This is the port hull of an uncrewed catamaran, 800 a year: it floats 14.8 kg in at most 350 mm of water, takes a battery 75 mm across and 145 long, and meets slipways, sun and salt. With x forward from the stern, y outboard from the side that faces the other hull and z up from the keel, frame brackets sit on the deck at z 376 and against that side, with M6 threads at x 303 and 901 (deck y 18 and 116, side z 345); a hatch ring on a gasket, 450 by 157, is centred on x 602 and reaches from y 5 to 162, with three pegs in the deck and twelve M4 screws into four backing segments beneath it, each first held by two countersunk M3 screws; a hose stud of 36 mm enters at x 362, z 342. At the stern a 112 mm propeller turns about y 9, z 104 at x 97 and pushes with 60 N, its mount's M6 bolt crosses at x 174, z 104, and M10 and M14 cable fittings and a two-screw fairing sit above; the shop's hollow moulds hold no inserts.

A large closed shape at 800 a year suits rotational moulding: a modest tool, no welded seam on the keel, and tough LDPE that survives slipways.

The hull is 1195 mm long and 169 wide at the deck, and narrows to a fin 20 mm wide. With a 4 mm wall the fin keeps 12 mm inside, three walls, so that powder doesn't bridge. The fin carries the motor's bolt in a coned hole, where its two walls join, and runs aft as a skeg 7 mm below the propeller.

The side toward the other hull is flat for the brackets, and three ribs 8 mm proud stiffen it.

Since the mould holds no inserts, holes of 18 mm, and of 12 mm for the fairing, are drilled for threaded plugs that are spin-welded in. The hatch opening, 406 x 113 mm, is routed, and passes the battery. The screw holes, a round hole and two slots for the ring's three pegs, and the hose and stern holes follow. Three 12 mm holes cross the keel at 200 mm pitch.

The part in CadQuery (millimetres):

```python
"""Port hull."""

import math
import cadquery as cq

HULL_Y = 285
LENGTH, DEPTH, EDGE_R = 1195, 376, 6
WALL = 4
FIN = 5 * WALL
BEAM, BEAM_X, SHEER_R = 169, 599, 1350
BOW_R, KEEL_END = 540, 692
MIDSHIP = [(-60, FIN), (-15, FIN), (30, FIN), (70, FIN + 1), (110, 28.5), (145, 48), (172, 81), (196, 114), (229, 142), (270, 158), (320, 167), (376, 169), (440, 169)]  # z, breadth
STATIONS = [(-10, 0, 0), (90, 0, 0), (190, 0, 0), (290, 0, 0), (390, 0, 0), (490, 0, 0), (590, 0, 0), (690, 1, 0), (780, 6, 0), (870, 22, 0), (950, 50, 0), (1020, 88, 0),
            (1080, 136, 0), (1125, 183, 0), (1158, 225, 0), (1180, 257, 2), (1195, 281, 7), (1203, 295, 12)]  # x, rise of the section's foot, rounding of the nose
FIN_X = 144
SKEG = [(-2, 0, 7), (8, 37, 7), (FIN_X, 43, 42)]  # x, z, corner radius
TRANSOM = [(FIN_X, 180, 44), (65, 185, 10), (86, 268, 50), (122, 298, 50), (143, DEPTH, 7)]
RIBS = [(286, 160, 1120), (194, 180, 1040), (105, 200, 920)]  # z, from x, to x
RIB_H, RIB_R, RIB_BLEND = 8, 14, 8
KEEL_HOLES = [(245 + 200 * k, 30) for k in range(3)]
KEEL_HOLE_R, KEEL_MOUTH = 6, 4.5
MOUNT_BOLT_X, MOUNT_SEAT_Y = 174, 17
HOSE_X, HOSE_Z, HOSE_HOLE = 362, 342, 36.5
STERN_PORT_Z, GLAND_Y, ADAPTER_Y = 345, 26, 57
STERN_HOLES = [(GLAND_Y, 10.2), (ADAPTER_Y, 14.25)]
HULL_PLUG, FAIRING_PLUG = (18, 16, 23), (12, 11, 12)  # diameter, length, countersunk head
FAIRING_SCREW_Y, FAIRING_SCREW_Z = 28, (212, 254)
BAR_X = (303, 901)
BAR_Z = 368.5
BAR_PITCH = 25
BAR_HOLES = 22
PIVOT_Y = BAR_PITCH * (BAR_HOLES - 1) / 2
BRACKET_WALL_Y = HULL_Y - PIVOT_Y
DECK_SCREWS = (40.5, 138.5)
SIDE_SCREW_Z = -23.5
M4_CLEAR = 4.5
M3_CLEAR = 3.4
MOTOR_Z = 104
HATCH_X, HATCH_Y = 602, 78
LID_L, LID_END_R, LID_INNER, LID_OUTER, LID_CORNER_R = 450, 81, -73, 84, 45
OPENING = 22
SCREW_INSET = 16
PEG_SLOT = 6
BASE_SCREW_X, BASE_SCREW_SWING, BACKING_SCREW_X, COUNTERSINK = (36, 130), 24, (60, 106), 6.8


def tan(degrees):
    return math.tan(math.radians(degrees))


def polar(r, degrees):
    return r * math.cos(math.radians(degrees)), r * math.sin(math.radians(degrees))


def turned(profile):
    """A solid of revolution about z through (radius, z)."""
    return cq.Workplane("XZ").polyline(profile).close().revolve(360, (0, 0), (0, 1))


def station(x, foot, nose):
    """The midship section, scaled to the breadth of the deck and the height of the forefoot at x."""
    deck = BEAM - SHEER_R + math.sqrt(SHEER_R ** 2 - (x - BEAM_X) ** 2) - nose
    points = [cq.Vector(x, FIN + (deck - FIN) * (y - FIN) / (BEAM - FIN), foot + z * (DEPTH - foot) / DEPTH) for z, y in MIDSHIP]
    return cq.Edge.makeSpline(points, parameters=list(range(len(points))))


def flank(inset):
    """All that lies inboard of the S-curved outer wall, or of a surface so far inside it."""
    curves = [station(*row) for row in STATIONS]
    count = 2 * len(MIDSHIP) - 1
    grid = [[c.positionAt(k / 2, mode="parameter") for k in range(count)] for c in curves]
    sections = []
    for i, row in enumerate(grid):
        points = []
        for k, p in enumerate(row):
            along = grid[min(i + 1, len(grid) - 1)][k] - grid[max(i - 1, 0)][k]
            normal = curves[i].tangentAt(k / 2, mode="parameter").cross(along).normalized()
            across = cq.Vector(0, normal.y, normal.z)
            points.append(p - across * (inset / across.Length ** 2))
        low, high = points[0], points[-1]
        back = [high, cq.Vector(high.x, -20, high.z), cq.Vector(low.x, -20, low.z), low]
        sections.append(cq.Wire.assembleEdges([
            cq.Edge.makeSpline(points, parameters=list(range(count))),
            *[cq.Edge.makeLine(a, b) for a, b in zip(back, back[1:])],
        ]))
    return cq.Solid.makeLoft(sections)


def hull_outline(inset):
    stem = BOW_R - math.sqrt(BOW_R ** 2 - (LENGTH - KEEL_END) ** 2)
    corners = [*SKEG, *TRANSOM, (LENGTH, DEPTH, 7), (LENGTH, stem, 40)]
    half = math.asin((LENGTH - KEEL_END) / BOW_R) / 2
    side = (
        cq.Workplane("XZ", origin=(0, inset, 0))
        .polyline([(KEEL_END, 0), *[c[:2] for c in corners]])
        .threePointArc((KEEL_END + BOW_R * math.sin(half), BOW_R - BOW_R * math.cos(half)), (KEEL_END, 0))
        .close()
        .val()
    )
    face = cq.Face.makeFromWires(side)
    for x, z, r in corners:
        corner = min(face.Vertices(), key=lambda v: math.hypot(v.X - x, v.Z - z))
        face = face.fillet2D(r, [corner])
    outline = face.outerWire()
    return outline.offset2D(-inset, "arc")[0] if inset else outline


def hull_rib(z, x0, x1, inset):
    """A round section swept along a long arc, so that it sinks into the wall at both ends."""
    middle, sweep_r = (x0 + x1) / 2, ((x1 - x0) / 2) ** 2 / (2 * RIB_H)
    axis_y, turn = sweep_r - RIB_H, math.degrees((x1 - x0 + 20) / sweep_r)
    a, b, c = [(RIB_R - RIB_H - y, z + up) for y, up in (polar(RIB_R - inset, angle) for angle in (-88, 0, 88))]
    return (
        cq.Workplane("YZ", origin=(middle, 0, 0))
        .moveTo(*a)
        .threePointArc(b, c)
        .close()
        .revolve(turn, (axis_y, 0), (axis_y, 1))
        .rotate((middle, axis_y, 0), (middle, axis_y, 1), -turn / 2)
        .intersect(cq.Workplane(origin=(0, inset - 29, 0)).box(LENGTH, 30, DEPTH, centered=False))
    )


def fin_hole(waist_end, inset):
    """A hole with coned mouths, where the two walls of the fin run into each other."""
    r, shift = KEEL_HOLE_R + inset, inset * tan(22.5)
    return turned([(0, -2), (r + KEEL_MOUTH + 2 + shift, -2), (r, KEEL_MOUTH + shift), (r, waist_end - shift), (r + 12, waist_end - shift + 12), (0, waist_end - shift + 12)])


def transom_x(z, k):
    (x0, z0, _), (x1, z1, _) = TRANSOM[k:k + 2]
    return x0 + (x1 - x0) * (z - z0) / (z1 - z0)


def stern_port(y):
    """On the upper transom, with z pointing out of the hull."""
    (x0, z0, _), (x1, z1, _) = TRANSOM[3:5]
    return cq.Plane(origin=(transom_x(STERN_PORT_Z, 3), y, STERN_PORT_Z), xDir=(0, 1, 0), normal=(z0 - z1, 0, x1 - x0))


DECK_INSERT_PLACES = [(x, y - BRACKET_WALL_Y) for x in BAR_X for y in DECK_SCREWS]
SIDE_INSERT_PLACES = [(x, BAR_Z + SIDE_SCREW_Z) for x in BAR_X]
FAIRING_INSERT_PLACES = [(transom_x(z, 1) - 1, FAIRING_SCREW_Y, z) for z in FAIRING_SCREW_Z]


def hull_body(inset):
    """The hull as the mould shapes it; with an inset, the room inside its wall."""
    body = (
        cq.Workplane("XZ", origin=(0, inset, 0))
        .add(hull_outline(inset))
        .toPending()
        .extrude(-2 * BEAM)
        .intersect(flank(inset))
    )
    walls = sorted(body.faces().vals(), key=lambda f: f.Area())[-2:]
    body = body.newObject(walls).edges().fillet(EDGE_R - inset)
    for row in RIBS:
        body = body.union(hull_rib(*row, inset))
    inner_wall = max(body.faces("|Y").vals(), key=lambda f: f.Area())
    body = body.newObject([e for w in inner_wall.innerWires() for e in w.Edges()]).fillet(RIB_BLEND + inset)
    holes = [(x, z, FIN - KEEL_MOUTH) for x, z in KEEL_HOLES]
    holes.append((MOUNT_BOLT_X, MOTOR_Z, MOUNT_SEAT_Y))
    for x, z, waist_end in holes:
        body = body.cut(fin_hole(waist_end, inset).rotate((0, 0, 0), (1, 0, 0), -90).translate((x, 0, z)))
    return body


def along_sides(xs):
    """Places on the line of screws, on both sides and in both halves of the hatch."""
    return [(sx * x, y) for sx in (1, -1) for x in xs for y in (LID_INNER + SCREW_INSET, LID_OUTER - SHEER_R + math.sqrt((SHEER_R - SCREW_INSET) ** 2 - x * x))]


def hatch_screws():
    """Twelve places round the hatch, three to each backing segment."""
    reach, swing = polar(LID_END_R - SCREW_INSET, BASE_SCREW_SWING)
    return along_sides(BASE_SCREW_X) + [(sx * (LID_L / 2 - LID_END_R + reach), sy * swing) for sx in (1, -1) for sy in (1, -1)]


BACKING_SCREWS = along_sides(BACKING_SCREW_X)  # two hold each backing segment until the hatch ring goes on, and lie under its gasket
MIDDLE_PEG = (0, LID_INNER + SCREW_INSET)  # in a round hole: it sets the hatch ring along the deck
END_PEGS = [(sx * (LID_L / 2 - SCREW_INSET), 0) for sx in (1, -1)]  # in slots: they set it across


def make_port_hull():
    hull = hull_body(0).cut(hull_body(WALL))

    depth = WALL + 3
    hatch = cq.Workplane(origin=(HATCH_X, HATCH_Y, DEPTH + 1))
    hull = (
        hull.cut(hatch_outline(OPENING, depth).translate((HATCH_X, HATCH_Y, DEPTH + 1 - depth)))
        .cut(hatch.pushPoints([*hatch_screws(), MIDDLE_PEG]).circle(M4_CLEAR / 2).extrude(-depth))
        .cut(cq.Workplane(hatch.plane).pushPoints(END_PEGS).slot2D(PEG_SLOT, M4_CLEAR).extrude(-depth))
    )

    hull = (
        hull.copyWorkplane(cq.Workplane("XY", origin=(HATCH_X, HATCH_Y, DEPTH)))
        .pushPoints(BACKING_SCREWS)
        .cskHole(M3_CLEAR, COUNTERSINK, 90, WALL + 2)
    )
    hull = (
        hull.copyWorkplane(cq.Workplane("XY", origin=(0, 0, DEPTH)))
        .pushPoints(DECK_INSERT_PLACES)
        .cskHole(HULL_PLUG[0], HULL_PLUG[2], 90, WALL + 2)
    )
    hull = (
        hull.copyWorkplane(cq.Workplane("XZ"))
        .pushPoints(SIDE_INSERT_PLACES)
        .cskHole(HULL_PLUG[0], HULL_PLUG[2], 90, WALL + 2)
    )

    for place in FAIRING_INSERT_PLACES:
        hull = hull.cut(cq.Workplane("YZ", origin=place).circle(FAIRING_PLUG[0] / 2).extrude(2 * WALL + 1, both=True))
    hull = hull.cut(cq.Workplane("XZ", origin=(HOSE_X, 0, HOSE_Z)).circle(HOSE_HOLE / 2).extrude(1.5 * WALL, both=True))
    for y, d in STERN_HOLES:
        hull = hull.cut(cq.Workplane(stern_port(y)).circle(d / 2).extrude(1.5 * WALL, both=True))
    return hull


def hatch_outline(inset, height):
    """Straight on the inner side, following the deck's edge on the outer side, with round ends."""
    reach, end_r = LID_L / 2 - LID_END_R, LID_END_R - inset
    return (
        cq.Workplane()
        .slot2D(2 * (reach + end_r), 2 * end_r)
        .extrude(height)
        .union(cq.Workplane().rect(2 * reach, 200).extrude(height))
        .intersect(cq.Workplane(origin=(0, LID_OUTER - SHEER_R, 0)).circle(SHEER_R - inset).extrude(height))
        .cut(cq.Workplane(origin=(0, LID_INNER + inset - 50, 0)).rect(2 * LID_L, 100).extrude(height))
        .edges("|Z")
        .fillet(LID_CORNER_R - inset)
    )


result = make_port_hull()
```
